A robot's elbow housing is open on one side, and this cover shuts it over two motors. With the elbow axis as origin, the housing's outline has corners at (116, 210), (−126, 210), (−154, 10), (−88, −94) and (116, −94), rounded by 32, 40, 70, 70 and 85 mm. Draft sets the rim's edge 2.6 mm inside this outline. Twelve M4 threads are spaced evenly along a line 9 mm inside the same outline, under a gasket squeezed to 0.85 mm. One motor's end, 86 mm across and on the axis, stands 31 mm out of the rim, with its plug and cable leaving toward −x. A motor bracket stands 9.3 mm out at x 56 to 68, height 107 to 189, its outer corners rounded by 5 mm; the second motor, on its −x side, reaches to x = −94 and stands up to 8.3 mm out. The bracket can slide 2 mm higher to tighten a belt, and its four M6 screws, with heads 10 mm across, stand 6.6 mm out at x 76 and 92, heights 78 and 98. The cover carries no load but may be knocked by cartons; 400 a year.

The cover must clear two motors at different heights, seal on a flat rim and survive knocks. Sand-cast A356 gives a stepped, rounded shell with walls of 4 to 5 mm from a simple pattern, and at 400 a year a die would stand idle.

A shallow pan covers the whole opening. Its inside lies 13 mm beyond the rim, 3.7 mm clear of the bracket. Only over the taller motor does a dome rise to 36 mm inside, leaving 5 mm. The dome stretches toward −x to give the plug and cable room. A round boss, 34 mm across, stands on the pan beside it.

The flange is 8 mm thick, spot-faced to 6 under the twelve screw heads, so that it presses the gasket evenly between them. Its edge lies 2.5 mm inside the housing's outline, practically level with the rim's edge, so the joint has no step. Pan and dome slope by 8° and 12° to leave the sand, and only the gasket face and two reliefs beside it are milled.

Left as cast, the pan's side walls come too close for a sand casting, which can be 1 mm out: they pass about 0.6 mm from the heads of the bracket's outer screws, and as little from the bracket's top when it is slid fully up. So there is a relief at both places, from height 68 to 108 and from x 50 to 73: the inner wall is milled back to 17.3 mm inside the housing's outline, 7 mm deep from the gasket face and in the same clamping. That leaves a gap of at least 1.2 mm to the heads and the bracket, and 2.8 mm of metal, and doesn't touch the gasket's seat. The reliefs' corners are rounded by 5 mm, for a 10 mm cutter.

The part in CadQuery (millimetres):

```python
"""Elbow cover. The elbow axis is Y and z is up; y points out of the housing, whose rim lies at y = 98."""

import cadquery as cq

CLEARANCE = {3: 3.4, 4: 4.5, 5: 5.5, 6: 6.6, 8: 9, 10: 11, 12: 13.5, 16: 20}
HEAD = {3: 5.5, 4: 7, 5: 8.5, 6: 10, 8: 13, 10: 16, 12: 18, 16: 24}

SPOT_FACE = 2
GASKET_SET = 0.85
ELBOW_OUTLINE = [(116, 210, 32), (-126, 210, 40), (-154, 10, 70), (-88, -94, 70), (116, -94, 85)]
ELBOW_RIM = 98
COVER_FLANGE, COVER_WALL = 6, 4
ELBOW_COVER_LEVEL, ELBOW_PAN_TOP, ELBOW_DOME_TOP = ELBOW_RIM + GASKET_SET, 115, 138
ELBOW_DOME = [(62, -60, 55), (62, 62, 55), (-104, 125, 30), (-122, 5, 45), (-76, -60, 45)]
ELBOW_BOSS, ELBOW_BOSS_AT, ELBOW_BOSS_TOP = 34, (62, 156), 130


def outline(points):
    """A wire through corners (u, v) or (u, v, radius)."""
    corners = [cq.Vector(p[0], p[1], 0) for p in points]
    sides = [cq.Edge.makeLine(a, b) for a, b in zip(corners, corners[1:] + corners[:1])]
    face = cq.Face.makeFromWires(cq.Wire.combine(sides)[0])
    for u, v, r in (p for p in points if len(p) == 3):
        corner = min(face.Vertices(), key=lambda vertex: (vertex.Center() - cq.Vector(u, v, 0)).Length)
        face = face.fillet2D(r, [corner])
    return face.outerWire()


def inset(wire, by):
    return cq.Face.makeFromWires(wire.offset2D(-by, "intersection")[0]).outerWire()


def prism(wire, start, end, draft=0):
    """Extrudes an outline along Y from one level to another, narrowing by the draft."""
    return (
        cq.Workplane("XZ", origin=(0, start, 0))
        .placeSketch(cq.Sketch().face(wire))
        .extrude(start - end, taper=draft)
    )


def elbow_outline(by):
    return inset(outline(ELBOW_OUTLINE), by)


def screw_spots(by, count):
    """Spots (u, v) evenly spaced along the inset outline, the first at the foot of its straight side at +X."""
    line = elbow_outline(by)
    (side, top, top_r), (_, bottom, bottom_r) = ELBOW_OUTLINE[0], ELBOW_OUTLINE[-1]
    foot, head = bottom + bottom_r, top - top_r
    middle = cq.Vector(side - by, (foot + head) / 2, 0)
    t = min((k / count for k in range(count)), key=lambda t: (line.positionAt(t) - middle).Length)
    first = t - (line.positionAt(t).y - foot) / line.Length() * line.tangentAt(t).y
    spots = line.positions([(first + k / count) % 1 for k in range(count)])
    return [(round(p.x, 1), round(p.y, 1)) for p in spots]


ELBOW_COVER_SPOTS = screw_spots(9, 12)
ELBOW_COVER_BOLT = 4
ELBOW_COVER_FACE = ELBOW_COVER_LEVEL + COVER_FLANGE + SPOT_FACE


def elbow_cover_skin():
    skin = prism(elbow_outline(14), ELBOW_COVER_LEVEL + 3, ELBOW_PAN_TOP, 8).faces(">Y").edges().fillet(4)

    # The dome, blended into the top of the pan
    skin = skin.union(prism(outline(ELBOW_DOME), ELBOW_PAN_TOP - 1, ELBOW_DOME_TOP, 12))
    pan_top = skin.faces("|Y").filter(lambda f: len(f.innerWires()) > 0).val()
    skin = skin.newObject(pan_top.innerWires()[0].Edges()).fillet(3)
    skin = skin.faces(">Y").edges().fillet(10)

    # The boss, with its own blend
    u, v = ELBOW_BOSS_AT
    boss = (
        cq.Workplane("XY", origin=(u, 0, v))
        .polyline([
            (0, ELBOW_PAN_TOP - 1),
            (ELBOW_BOSS / 2 + 1, ELBOW_PAN_TOP - 1),
            (ELBOW_BOSS / 2, ELBOW_BOSS_TOP),
            (0, ELBOW_BOSS_TOP),
        ])
        .close()
        .revolve(360, (0, 0, 0), (0, 1, 0))
        .faces(">Y").edges().fillet(3)
    )
    foot = cq.selectors.BoxSelector((u - 5, ELBOW_PAN_TOP - 0.1, v - 5), (u + 5, ELBOW_PAN_TOP + 0.1, v + 5))
    skin = skin.union(boss).edges(foot).fillet(2)

    return skin.union(prism(elbow_outline(2.5), ELBOW_COVER_LEVEL, ELBOW_COVER_FACE, 3))


def elbow_cover_room():
    pan_top, dome_top, boss_top = (top - COVER_WALL for top in (ELBOW_PAN_TOP, ELBOW_DOME_TOP, ELBOW_BOSS_TOP))
    room = prism(elbow_outline(17), ELBOW_COVER_LEVEL - 5, pan_top, 8).faces(">Y").edges().fillet(2)
    room = room.union(prism(inset(outline(ELBOW_DOME), COVER_WALL), pan_top - 1, dome_top, 12))
    room = room.faces(">Y").edges().fillet(6)
    boss = (
        cq.Workplane("XZ", origin=(0, pan_top - 1, 0))
        .moveTo(*ELBOW_BOSS_AT)
        .circle(ELBOW_BOSS / 2 - COVER_WALL)
        .extrude(pan_top - 1 - boss_top, taper=4)
    )
    return room.union(boss)


# The cast inner wall is milled back beside the heads of the bracket's outer screws, and over the bracket's top
RELIEF_INSET, RELIEF_DEEP, CUTTER_R = 17.3, 7, 5  # from the housing's outline, and from the gasket face
RELIEF_X, RELIEF_Z = (side - RELIEF_INSET for side in ELBOW_OUTLINE[0][:2])
ELBOW_COVER_RELIEFS = [[(RELIEF_X, 68, CUTTER_R), (RELIEF_X, 108, CUTTER_R), (80, 108), (80, 68)],
                       [(50, RELIEF_Z, CUTTER_R), (73, RELIEF_Z, CUTTER_R), (73, 175), (50, 175)]]

cover = elbow_cover_skin().cut(elbow_cover_room())
for relief in ELBOW_COVER_RELIEFS:
    cover = cover.cut(prism(outline(relief), ELBOW_COVER_LEVEL - 1, ELBOW_COVER_LEVEL + RELIEF_DEEP))

# Clearance holes and spot faces for the cover's screws
for d, depth in [(CLEARANCE[ELBOW_COVER_BOLT], ELBOW_COVER_FACE - ELBOW_RIM), (HEAD[ELBOW_COVER_BOLT] + 1, SPOT_FACE)]:
    cover = cover.cut(
        cq.Workplane("XZ", origin=(0, ELBOW_COVER_FACE, 0))
        .pushPoints(ELBOW_COVER_SPOTS)
        .circle(d / 2)
        .extrude(depth)
    )

result = cover
```
